- Fills the space between a cold metal hand lever's shoulder and its soft grip, so that fingers which slide off the grip don't touch metal.
- Datum: the shoulder, which is 18 mm wide and 8 mm high.
- From there a bar runs out through the part: 16 × 7.8 mm at the shoulder, narrowing by 0.55° a side. Its top and bottom fall away by 1.5° from the middle to the edges.
- Farther out, 68 and 80 mm from the shoulder, the bar has barbs that hold the grip. They stand 0.5 mm proud above and below, and the part has to pass over them.
- The grip's end face, 23 × 13.5 mm, presses against the part 29 mm from the shoulder and keeps it in place.
- It must slide on by hand, before the grip.
- Worst load: the hand presses with 50 N. The bar carries it; the part only passes it on.
- Wet hands, daily wiping, a visible colour accent. 30,000 a year.

Since the bar takes the load, a plain coloured ABS sleeve is enough. It is injection moulded along its bore and parted at the wide end.

Its length is the given 29 mm. At the shoulder it measures 23 × 11.5 mm: as wide as the grip's end, and covering the metal shoulder all round. The corners are rounded by 2.5 mm for the fingers.

The bore follows the bar with 0.25 mm of clearance a side, so it slides on without force. The bar is thinner at the barbs, so the bore's narrow end passes them too, with 0.12 mm to spare above and below at the tighter one. Outside and bore both narrow by 0.55° a side. That is the draft the mould needs, and it keeps the walls even along the length: about 3.2 mm at the sides and 1.6 mm above and below.

CAD program (FreeCAD, mm):

```python
"""Collar."""

from math import radians, tan

import FreeCAD as App
import Part
from FreeCAD import Vector

CAST_DRAFT = 1.5
COLLAR_L = 29
COLLAR = (23, 11.5)
CORNER_R = 2.5
TANG = (16, 7.8)
TANG_L = 90


def slope(angle):
    return tan(radians(angle))


def polygon(points):
    return Part.makePolygon(points + points[:1])


def tang(grow=0):
    """The tapered end of the lever that collar and grip are pushed on, along z from the lever's shoulder."""

    def section(z):
        w, h = (size / 2 + grow - z * slope(0.55) for size in TANG)
        edge = h - w * slope(CAST_DRAFT)
        points = [(0, h), (-w, edge), (-w, -edge), (0, -h), (w, -edge), (w, edge)]
        return polygon([Vector(x, y, z) for x, y in points])

    return Part.makeLoft([section(0), section(TANG_L)], True, True)


def body():
    """The solid collar: two crossed tapered slabs with a quarter cone in each corner."""
    inset = COLLAR_L * slope(0.55)
    w, h = (size / 2 for size in COLLAR)
    x, y = w - CORNER_R, h - CORNER_R

    long_slab = Part.Face(polygon([
        Vector(-x, -h, 0),
        Vector(-x, h, 0),
        Vector(-x, h - inset, COLLAR_L),
        Vector(-x, inset - h, COLLAR_L),
    ])).extrude(Vector(2 * x, 0, 0))
    cross_slab = Part.Face(polygon([
        Vector(-w, -y, 0),
        Vector(w, -y, 0),
        Vector(w - inset, -y, COLLAR_L),
        Vector(inset - w, -y, COLLAR_L),
    ])).extrude(Vector(0, 2 * y, 0))

    corners = []
    for cx, cy, angle in [(x, y, 0), (-x, y, 90), (-x, -y, 180), (x, -y, 270)]:
        corner = Part.makeCone(
            CORNER_R, CORNER_R - inset, COLLAR_L, Vector(0, 0, 0), Vector(0, 0, 1), 90
        )
        corner.Placement = App.Placement(
            Vector(cx, cy, 0), App.Rotation(Vector(0, 0, 1), angle)
        )
        corners.append(corner)

    return long_slab.multiFuse([cross_slab] + corners).removeSplitter()


collar = body().cut(tang(0.25))

result = collar
Part.show(result)
```
